- Pivot shaft for two arms that press a roller on a winding film roll. A film idler also spins on it.
- Datum: the machine's middle; both ends are alike.
- Idler bearings, bore 40 mm, lie from 662 to 677 mm and must be held from outside.
- Arms, 380 mm long, sit from 715 to 740 mm on 40 mm bores with 12 x 8 mm keys, 22 mm long, on the side away from the roller.
- The shaft hangs on two 30 mm stubs pushed in through the side plates' bushes. Each has a 24 mm spigot, 45 mm long, and an 8 mm cross pin at 750 mm, turned 76.75° upward from the arms' line.
- Bush flanges stand at 761 mm. The shaft must lift out between them.
- An air cylinder turns one stub with up to 94 N m, shared by both arms. Film loads the idler with up to 240 N.
- Yearly need: 80.

One shaft does two jobs: it rocks with the arms while the idler runs on it. C45 is turned and then ground, because the bearings need a true 40 mm seat.

- It is 1521 mm long between flanges 1522 mm apart. Once the stubs are drawn, it lifts out without moving a side plate.
- Sockets of 24 mm, 47 mm deep, take the spigots with 2 mm to spare. The pin bears on 8 mm of wall each side: 94 000 / 32 / (8 × 8) = 46 MPa.
- Outside 715 mm the diameter drops to 39.95 mm, so that the arms slide on. Their keyseats are 5 mm deep and leave 3 mm over the sockets.
- Circlip grooves at 677 mm hold the bearings.
- Half the torque crosses to the far arm. Over 1455 mm it twists the shaft 0.2°, or 1.3 mm at the roller, at full air pressure.

The model, in OpenSCAD:

```openscad
// Lay-on shaft.

$fn = 96;
eps = 0.01;

SIDES = [-1, 1];
RUN = 0.05;  // play of a running fit, off the shaft
KEY = [12, 8, 5];  // DIN 6885 for the shaft: width, height, depth in shaft

SHAFT_D = 40;
IDLER_FACE = 1360;
PLUG_L = 50;
PLUG_SEAT = 32;
ARM_X = 715;
ARM_T = 25;
JOURNAL_X = 760.5;
PIVOT_KEY = 22;  // length of the arms' keys
STUB_SPIGOT = [24, 45];
STUB_PIN_X = 750;
LAY_ANGLE = -4.5;
RING_PIN_HOLE = 7.98;  // an undersize dowel reamer's, so that the pin is always tight
LAY_SWEEP = 35.5;
LAY_LEVER = 270 - LAY_SWEEP / 2;

BEARING_W = 15;  // 6008
CIRCLIP = [37.5, 1.75];  // DIN 471: groove, thickness

// Where the bearings of a roller with end plugs end.
bearing_end = IDLER_FACE / 2 - PLUG_L + PLUG_SEAT + BEARING_W;


// A closed profile of (diameter, z), revolved about z.
module turned(profile) {
    rotate_extrude()
        polygon([for (p = profile) [p[0] / 2, p[1]]]);
}

// The shaft along z, with both ends chamfered.
module stepped(arm, lead = 1) {
    turned([
        [0, -JOURNAL_X],
        [arm - 2 * lead, -JOURNAL_X],
        [arm, -JOURNAL_X + lead],
        [arm, -ARM_X],
        [SHAFT_D, -ARM_X],
        [SHAFT_D, ARM_X],
        [arm, ARM_X],
        [arm, JOURNAL_X - lead],
        [arm - 2 * lead, JOURNAL_X],
        [0, JOURNAL_X]
    ]);
}

module slot(length, width) {
    hull()
        for (s = SIDES)
            translate([s * (length - width) / 2, 0])
                circle(d = width);
}

// The seat for a hub that points along angle; keys lie on the hub's far side.
module keyseat(d, middle, length, angle = 0) {
    width = KEY[0];
    height = KEY[1];
    depth = KEY[2];
    rotate([0, 0, angle])
        translate([depth - d / 2, 0, middle])
            rotate([0, -90, 0])
                linear_extrude(height)
                    slot(length, width);
}

// The groove of a circlip that stands outward of z = s * face.
module clip_groove(d, face, s = 1) {
    width = CIRCLIP[1] + 0.1;
    translate([0, 0, s * (face + width / 2)])
        difference() {
            cylinder(d = d + 1, h = width, center = true);
            cylinder(d = CIRCLIP[0], h = width + 2 * eps, center = true);
        }
}

module stub_sockets(angle) {
    depth = STUB_SPIGOT[1] + 2;
    for (s = SIDES) {
        translate([0, 0, s * (JOURNAL_X - depth / 2 + eps / 2)])
            cylinder(d = STUB_SPIGOT[0], h = depth + eps, center = true);
        rotate([0, 0, angle])
            translate([0, 0, s * STUB_PIN_X])
                rotate([0, 90, 0])
                    cylinder(d = RING_PIN_HOLE, h = 2 * SHAFT_D, center = true);
    }
}

module lay_on_shaft() {
    difference() {
        stepped(SHAFT_D - RUN);
        stub_sockets(LAY_LEVER);
        for (s = SIDES) {
            clip_groove(SHAFT_D, bearing_end, s);
            keyseat(SHAFT_D, s * (ARM_X + ARM_T / 2), PIVOT_KEY, LAY_ANGLE);
        }
    }
}

lay_on_shaft();
```
